Background: the last gear of a robot's brush drive. It turns the main brush, which the user pulls off sideways for cleaning. Positions are along the brush's axis from the gear case's back face; the brush is on the negative side.

- Driven by an 18-tooth nylon pinion: module 0.7, 20°, shift +0.3, from 6.6 to 11.3 mm; centre distance 20.3 mm; ratio 40:18
- The pinion's own large wheel, 29 mm across, turns on the same axis from 2.6 to 6.6 mm
- Bearings: a bronze bush, bore 10 mm, from −1 to 2 mm; a nylon cover with a blind 5.2 mm hole from 11.5 to 17 mm
- The brush ends in a 5.1 mm square with rounded corners, reaching to 2.5 mm; its flange is at −5 mm
- 0.05 N m rated, 0.25 N m when hair jams the brush; 1,200 rpm
- 30,000 a year

Gear, shaft and coupling are one acetal moulding, which runs well against the nylon pinion and needs no assembly.

The 40 teeth are shifted by −0.3 to suit the pinion, and 4 mm wide. At 0.25 N m they carry 0.25/0.014 = 18 N.

The large wheel beside it limits the shaft: it passes 20.3 − 14.5 = 5.8 mm from the brush's axis. A journal of 9.85 mm clears it by 0.9 mm. Draft brings the journal to 9.75 mm where it enters the bush.

The journal is hollow, with a 5.3 mm square socket that opens at −2 mm. The brush's square enters it by 4.5 mm and pulls straight out. At the socket's corners 1.1 mm of wall remains.

On the other side a 5 mm stub, 5 mm long, runs in the cover. A 2 mm deep ring-shaped recess thins the web, and a 2 mm hole runs through the stub into the socket.

CAD program (build123d, mm):

```python
"""Roller gear. z = 0 is the toothed wheel's face toward the brush, at 7.1 mm in the brief; the brush is on the negative side."""

import math
from build123d import *

WALL = 2
DRAFT = 0.55
MODULE = 0.7
FACE = 4
SHIFT = 0.3
BACKLASH = 0.1
GEAR_Z = (2.6, 7.1, 11.7)
ROLLER_GEAR = 40
ROLLER_JOURNAL = 9.85


def polar(radius, angle, centre=(0, 0)):
    return centre[0] + radius * math.cos(math.radians(angle)), centre[1] + radius * math.sin(math.radians(angle))


def poly(*corners):
    """A polygon; a corner's third number is its radius."""
    with BuildSketch(mode=Mode.PRIVATE) as sketch:
        Polygon(*[corner[:2] for corner in corners], align=None)
        for corner in corners:
            if len(corner) > 2 and corner[2]:
                fillet(sketch.vertices().sort_by_distance((*corner[:2], 0))[0], corner[2])
    return sketch.sketch


def rect(x0, x1, y0, y1, r=0):
    return poly((x0, y0, r), (x1, y0, r), (x1, y1, r), (x0, y1, r))


def oblong(width, depth, at=(0, 0), r=0):
    return rect(at[0] - width / 2, at[0] + width / 2, at[1] - depth / 2, at[1] + depth / 2, r)


def discs(d, *centres):
    with BuildSketch(mode=Mode.PRIVATE) as sketch:
        with Locations(*(centres or [(0, 0)])):
            Circle(d / 2)
    return sketch.sketch


def ring(outer, inner, *centres):
    return discs(outer, *centres) - discs(inner, *centres)


def prism(shape, z0, z1, taper=DRAFT, on=Plane.XY):
    """A sketch extruded from z0 to z1 of a plane; beyond 3 mm it narrows by the draft."""
    base, way = on.offset(z0), on.z_dir * math.copysign(1, z1 - z0)
    solids = [Solid.extrude(face, way * abs(z1 - z0)) for face in (base.location * shape).faces()]
    if taper and abs(z1 - z0) > 3.01:
        solids = [s.draft([f for f in s.faces() if abs(f.normal_at().dot(way)) < 0.5], Plane(base.origin, z_dir=way), taper) for s in solids]
    return solids


def pad(shape, z0, z1, taper=DRAFT, on=Plane.XY, mode=Mode.ADD):
    add(prism(shape, z0, z1, taper, on), mode=mode)


def pocket(shape, z0, z1, taper=DRAFT, on=Plane.XY):
    pad(shape, z0, z1, taper, on, Mode.SUBTRACT)


def holes(d, centres, z0, z1, on=Plane.XY):
    pocket(discs(d, *centres), z0, z1, 0, on)


def teeth(count, shift, half_step=False):
    """Involute spur teeth, 20 degrees, with one tooth (or gap) on +x."""
    pitch, pressure = MODULE * count / 2, math.radians(20)
    base, tip, root = pitch * math.cos(pressure), pitch + MODULE * (1 + shift), pitch - MODULE * (1.25 - shift)
    thick = MODULE * (math.pi / 2 + 2 * shift * math.tan(pressure)) - BACKLASH / 2

    def half(r):
        roll = math.acos(min(base / r, 1))
        return math.degrees(thick / (2 * pitch) + math.tan(pressure) - pressure - math.tan(roll) + roll)

    start, step, edges = max(base, root), 360 / count, []
    for k in range(count):
        mid = step * (k + half_step / 2)
        for s in (-1, 1):
            edges.append(Edge.make_three_point_arc(*[polar(r, mid + s * half(r)) for r in (start, (2 * start + tip) / 3, tip)]))
            if root < start:
                edges.append(Edge.make_line(polar(root, mid + s * half(root)), polar(start, mid + s * half(start))))
        edges.append(Edge.make_line(polar(tip, mid - half(tip)), polar(tip, mid + half(tip))))
        edges.append(Edge.make_line(polar(root, mid + half(root)), polar(root, mid + step - half(root))))
    return Face(Wire(edges))


def gear_web(count, hub):
    pad(teeth(count, -SHIFT), 0, FACE, 0)
    pocket(ring(MODULE * count - 6.5, hub), 0, WALL)


with BuildPart() as gear:
    gear_web(ROLLER_GEAR, ROLLER_JOURNAL)
    pad(discs(ROLLER_JOURNAL), 0, -GEAR_Z[1] - 2)  # 9.75 where it enters the 10 mm bush
    pad(discs(5), FACE, FACE + 5)
    pocket(oblong(5.3, 5.3), -GEAR_Z[1] - 2, 0)  # square drive
    holes(2, [(0, 0)], 0, FACE + 5)

result = gear.part
```
